The foot of a boom's lift cylinder is held between a turret's side wall and this piece, which stands outside it on the turret's floor. The pin's axis is 680 mm ahead of the slewing axis and 546 mm above the floor, and this piece must hold a boss of 127 mm outside diameter there. The floor ends 900 mm ahead of the slewing axis. The cylinder pushes with up to 430 kN, half of it here, from 10° above level with the boom down to 109° with the boom right up. The cylinder's barrel is 146 mm across, which is more than the 118 mm between the wall and this piece, and it begins 110 mm from the pin's axis. A 19 mm web, 110 mm below the pin's axis, ties this piece to the wall. It works outdoors; four are needed a year.

The worst case is the boom down, when the cylinder pushes the pin backward, almost level, high above the floor. The lug is then a short cantilever that bends in its own plane, so a tapered plate suits it. It is laser-cut from 25 mm S355 and welded to the floor.

The foot runs from 400 to 880 mm ahead of the slewing axis, with more of it behind the pin, toward which the push goes. At the floor the moment is 212 kN × 0.546 m = 116 kNm. Over 25.4 × 480² / 6 = 975,000 mm³ that is 119 MPa. The taper keeps the stress near this value for most of the height. The sum leaves out the web, which hands part of the push to the wall and so eases the foot.

Round the boss the plate ends in a radius of 100 mm, which leaves 36 mm of steel and keeps the plate about 10 mm clear of the barrel as the cylinder swings. The hole is 0.3 mm larger than the boss, so that it slips in before welding.

The part in build123d (millimetres):

```python
"""Lift foot lug. x runs ahead from the slewing axis; y runs up from the ground, which lies 1904.2 below the turret's floor (BASE_TOP)."""

import cmath
import math
from collections import namedtuple
from build123d import *

T25 = 25.4
T38 = 38.1
SLEEVE_GAP = 0.3  # a welded boss in its cut hole, on the diameter
PEDESTAL_TOP = 1690
GROUT = 5  # epoxy under and over the slewing ring, on which the turret turns
RING_Z = PEDESTAL_TOP + T38 + GROUT
RING_HEIGHT = 128
BASE_Z = RING_Z + RING_HEIGHT + GROUT
BASE_TOP = BASE_Z + T38
BASE_HALF = 880
LIFT_FOOT = (680, 2450)
BOSS_D = 127
Ear = namedtuple("Ear", "x y r")


def xy(point):
    return point.real, point.imag


def outline(*corners):
    """An anticlockwise outline through sharp corners (x, y), rounded corners (x, y, radius), and round an Ear's centre."""
    centres = [complex(*c[:2]) for c in corners]
    radii = [c.r if isinstance(c, Ear) else 0 for c in corners]
    normals = []
    for k, centre in enumerate(centres):
        run = centres[k] - centres[k - 1]
        lean = (radii[k - 1] - radii[k]) / abs(run)
        normals.append(run / abs(run) * complex(lean, -math.sqrt(1 - lean**2)))
    bends = []
    for corner, centre, radius, before, after in zip(corners, centres, radii, normals, normals[1:] + normals[:1]):
        swing = cmath.phase(after / before)
        if radius:
            swing %= math.tau
        elif len(corner) == 3:
            radius = math.copysign(corner[2], swing)
            centre -= radius * before * cmath.exp(0.5j * swing) / math.cos(swing / 2)
        bends.append([xy(centre + radius * before * cmath.exp(1j * swing * share)) for share in (0, 0.5, 1)])
    with BuildSketch() as sketch:
        with BuildLine():
            for last, bend in zip(bends[-1:] + bends, bends):
                Line(last[2], bend[0])
                if bend[0] != bend[2]:
                    ThreePointArc(*bend)
        make_face()
    return sketch.sketch


edge = outline((400, BASE_TOP), (BASE_HALF, BASE_TOP), Ear(*LIFT_FOOT, 100))
thickness = T25
holes = [(*LIFT_FOOT, BOSS_D + SLEEVE_GAP)]
windows = ()

with BuildPart() as part:
    with BuildSketch():
        add(edge)
        for window in windows:
            add(window, mode=Mode.SUBTRACT)
        for diameter in sorted({hole[2] for hole in holes}):
            with Locations([hole[:2] for hole in holes if hole[2] == diameter]):
                Circle(diameter / 2, mode=Mode.SUBTRACT)
    extrude(amount=thickness / 2, both=True)

result = part.part
```
